A wheelchair's gearbox is steadied against a round steel post, 22 mm in diameter, by a half-round socket on one side of it. This piece closes the other side. The socket's flat edges stop 0.5 mm short of the post's axis. They have two 5.5 mm holes, 18.5 mm either side of that axis, for M5 screws that come from the socket's side. Along the post there is 28 mm of room between a gusset below and a fork above; the screws lie 11.5 mm above the gusset. If the gearbox's main clamp slips, the post sees 2.8 kN sideways. Both must come apart for service, and there's no reaching a nut behind. Make 80 a year.

With no access for nuts, the threads must be in this piece, so it needs thick ears. I mill it from a 6061-T6 block: the ears give 8.5 mm of M5 thread, 1.7 diameters, which suits aluminium.

The bore is 22 mm, but the flat faces stop 0.5 mm short of the post's axis. With the same gap on the socket's side, 1 mm stays open between them. The screws therefore always squeeze the post and never just close metal on metal.

It is 15 mm high and centred on the screws, so it clears the gusset by 4 mm and the fork by 9 mm. Behind the post 4 mm of metal remains, and the back is narrowed to a rounded hump, because only the band round the post and the two ears carry load.

The part in CadQuery (millimetres):

```python
"""Saddle."""

import cadquery as cq

TUBE_D = 22
CAP_HALF = 24.5
CAP_GAP = 0.5
CAP_SCREW_V = 18.5
CAP_SCREW_D = 5
SADDLE_H = 15
SADDLE_DEPTH = 15

# corners (x, y) or (x, y, radius)
SADDLE = [(-CAP_GAP, -CAP_HALF), (-CAP_GAP, CAP_HALF), (-9, CAP_HALF, 2), (-9, 13, 4), (-SADDLE_DEPTH, 7, 6), (-SADDLE_DEPTH, -7, 6), (-9, -13, 4), (-9, -CAP_HALF, 2)]

saddle = cq.Workplane("XY").polyline([p[:2] for p in SADDLE]).close().extrude(SADDLE_H / 2, both=True)
for x, y, radius in (p for p in SADDLE if len(p) > 2):
    saddle = saddle.edges("|Z").edges(cq.selectors.NearestToPointSelector((x, y, 0))).fillet(radius)

tube = cq.Workplane("XY").cylinder(SADDLE_H, TUBE_D / 2)
screws = (
    cq.Workplane("YZ", origin=(-CAP_GAP, 0, 0))
    .pushPoints([(-CAP_SCREW_V, 0), (CAP_SCREW_V, 0)])
    .circle(CAP_SCREW_D / 2)
    .extrude(-(9 - CAP_GAP))
)

result = saddle.cut(tube).cut(screws)
```
